The scrubbing deck of a cleaning robot needs a base over its 510 mm disc brush, to carry the brush's gearbox and motor of about 10 kg on top, between the welded cheeks and lugs that the deck is guided and lifted by, and to take a welded splash rim of 522 mm outside diameter below. From the brush's axis, the gearbox has a 50 mm pilot 5 mm long and four M8 threads on a 100 mm circle at 45 degrees to the driving direction, and a water nipple with an M12 thread must stand over the brush's water channel at a radius of 80 mm, 55 degrees from the left toward the rear. The brush's hub, 112 mm across, turns 6 mm under the base, and the splash skirt's ring, of 524 mm inside diameter, slides up the rim and past the base's edge. The gearbox reacts up to 34 N m, the deck presses the brush by its own weight of 26 kg in all, everything is wet with detergent, and the yearly need is 500.

Weight is welcome here, since it presses the brush. A 5 mm disc of 522 mm in stainless steel weighs 8.4 kg, almost a third of the 26 kg wanted, and needs no ribs or added ballast.

Strength is no issue: 34 N m on four screws at 50 mm radius is 170 N each. The 5 mm also matches the gearbox's pilot, which ends flush with the underside and leaves the room below free for the turning brush. The pilot's hole is 50.3 mm, so that it centres the gearbox, while the four 9 mm holes only clamp it. The screws come from below, right over the hub: button heads, 4.4 mm high, clear it by 1.6 mm, but cap heads of 8 mm would strike it. One 12.5 mm hole passes the nipple.

304 keeps rust out of the welds and of any scratch in the paint. The disc is laser-cut flat and has no bends. Its edge is flush with the rim's outside, so that the skirt's ring slides past both with 1 mm to spare all round. The weld runs in the corner inside the rim, since a bead outside would catch the ring. It is powder-coated after welding.

The model, in build123d:

```python
"""Deck plate. The origin is on the floor under the brush's axis; +x is the robot's left, and +y its rear."""

import math
from build123d import *

def polar(centre, r, angle):
    return centre[0] + r * math.cos(math.radians(angle)), centre[1] + r * math.sin(math.radians(angle))


def circle_of(count, d, z=0, start=0):
    return [Pos(*polar((0, 0), d / 2, start + 360 * k / count), z) for k in range(count)]


def each(outer, inner):
    """The inner pattern at every outer place."""
    return [a * b for a in outer for b in inner]


DOWN = Rot(180, 0, 0)
CLEAR = {3: 3.4, 4: 4.5, 5: 5.5, 6: 6.6, 8: 9}  # ISO 273 medium
DECK_D = 522
DECK_Z = 77
DECK_T = 5
GEARBOX_PCD = 100
GUTTER_R = 80
GEARBOX_SCREWS = each(circle_of(4, GEARBOX_PCD, DECK_Z - DECK_T, 45), [DOWN])
NOZZLE, NOZZLE_D = Pos(*polar((0, 0), GUTTER_R, 55), DECK_Z), 12


def bores(places, d, depth, above=0):
    """What a drill takes out at each place, down from its face."""
    return [p * Solid.make_cylinder(d / 2, depth + above, Plane.XY.offset(-depth)) for p in places]


with BuildPart() as plate:
    with BuildSketch(Plane.XY.offset(DECK_Z)):
        Circle(DECK_D / 2)
        Circle(25.15, mode=Mode.SUBTRACT)  # the gearbox's pilot
    extrude(amount=-DECK_T)
    add(bores(GEARBOX_SCREWS, CLEAR[8], DECK_T) + bores([NOZZLE], NOZZLE_D + 0.5, DECK_T), mode=Mode.SUBTRACT)

result = plate.part
```
